We need the lower end plate of a vertical screw-driven slide, two per machine, 200 a year. Datum: the slide body's back y = 0 with the body toward −y, its middle x = 0, its lower end z = 0.

The body is 114 wide and 52 deep, with M3 threads at x ±52, y −6 and x ±53.5, y −46. The ball screw's axis is at x 0, y −25. Its 8 mm end runs in a ball bearing 16 x 5 mm, level with z 0, which must be free to move 1 mm downward as the screw warms. On top sits a 36 mm brake, 0.3 N m, with two M3 screws 29 mm apart along x. A stop post with an M4 stud stands at x −33, y −32 and takes up to 375 N downward. The front cover's lower M3 screw enters at x 0, z −4. It works above open screw feeders, so it must not shed rust or paint.

One plate has to carry bearing, brake and stop in true relation to the slide's body, so I mill it from 6061 aluminium, bore the seat in the same set-up, and anodise it.

The outline repeats the body, 114 x 52 mm. The thickness of 8 mm is a sum: 5 mm for the bearing, 1 mm for its float and 2 mm of floor below. A 13 mm hole through that floor leaves a ledge 1.5 mm wide, which keeps the outer ring in. The seat is 16 mm with a 0.5 mm lead-in.

The same 8 mm gives the stop post's M4 stud a full thread, and leaves 2.5 mm of metal each side of the cover screw in the front edge. The brake's torque puts only 0.3 / 0.029 = 10 N on each of its M3 threads. Four 3.4 mm holes fasten the plate from below. Round M3 screws they leave it (3.4 - 3) / 2 = 0.2 mm of play each way, so they don't centre the bearing on the body. Run the slide to its lowest place before the plate goes on: the nut then holds the screw's end true, that end sets the plate, and only then are the four screws tightened.

CAD program (FreeCAD, mm):

```python
"""Z foot plate. Holds the screw's lower bearing and its brake."""

import FreeCAD as App
import Part
from FreeCAD import Vector

PITCH = {3: 0.5, 4: 0.7, 5: 0.8, 8: 1.25}
TAP_DRILL = {3: 2.5, 4: 3.3, 5: 4.2, 8: 6.8}
CLEARANCE = {3: 3.4, 4: 4.5, 5: 5.5, 8: 9}  # ISO 273, medium
THREAD_DEPTH = {3: 8, 4: 10, 5: 12, 8: 18}
LEAD_IN = 0.5


def grid(first, second):
    return [(a, b) for a in first for b in second]


def about(half, middle=0):
    return middle - half, middle + half


def shifted(spots, places):
    return [(a + u, b + v) for a, b in places for u, v in spots]


END_PLATE_T = 8
Z_W = 114
Z_D = 52
Z_PORTS = grid(about(52), (-6,)) + grid(about(53.5), (-46,))
Z_STOP = (-33, -32)
SCREW_Y = -25
LOOSE_BEARING = (8, 16, 5)
END_FLOAT = 1
BRAKE_HOLES = grid(about(14.5), (0,))


def way(side):
    """The unit vector of "+X", "-Y" and so on."""
    return Vector(*[int(side[0] + "1") * (axis == side[1]) for axis in "XYZ"])


def on(side, level, spots=((0, 0),)):
    """Places on the face at that level which looks toward side; spots give the other two coordinates, in x, y, z order."""
    k = "XYZ".index(side[1])
    return [(Vector(*spot[:k], level, *spot[k:]), way(side)) for spot in spots]


def drill(shape, places, d, depth):
    return shape.cut([Part.makeCylinder(d / 2, depth, point, -normal) for point, normal in places])


def sink(shape, places, d, mouth):
    """A 90 degree cone from the mouth down to d."""
    return shape.cut([Part.makeCone(mouth / 2, d / 2, (mouth - d) / 2, point, -normal) for point, normal in places])


def tap(shape, places, m, depth=None):
    """Blind threads, drilled three pitches deeper."""
    depth = depth or THREAD_DEPTH[m]
    shape = drill(shape, places, TAP_DRILL[m], depth + 3 * PITCH[m])
    return drill(shape, places, m, depth)


def seat(shape, places, d, depth):
    """Close bores with a lead-in."""
    shape = drill(shape, places, d, depth)
    return sink(shape, places, d, d + 2 * LEAD_IN)


plate = Part.makeBox(Z_W, Z_D, END_PLATE_T, Vector(-Z_W / 2, -Z_D, -END_PLATE_T))
plate = plate.makeFillet(1.5, [e for e in plate.Edges if e.BoundBox.ZLength > END_PLATE_T / 2])
plate = drill(plate, on("+Z", 0, Z_PORTS), CLEARANCE[3], END_PLATE_T)
plate = drill(plate, on("+Z", 0, [(0, SCREW_Y)]), 13, END_PLATE_T)
plate = seat(plate, on("+Z", 0, [(0, SCREW_Y)]), LOOSE_BEARING[1], LOOSE_BEARING[2] + END_FLOAT)
plate = drill(plate, on("+Z", 0, shifted(BRAKE_HOLES, [(0, SCREW_Y)])), 3, END_PLATE_T)
plate = drill(plate, on("+Z", 0, [Z_STOP]), 4, END_PLATE_T)
plate = tap(plate, on("-Y", -Z_D, [(0, -END_PLATE_T / 2)]), 3)

result = plate
Part.show(result)
```
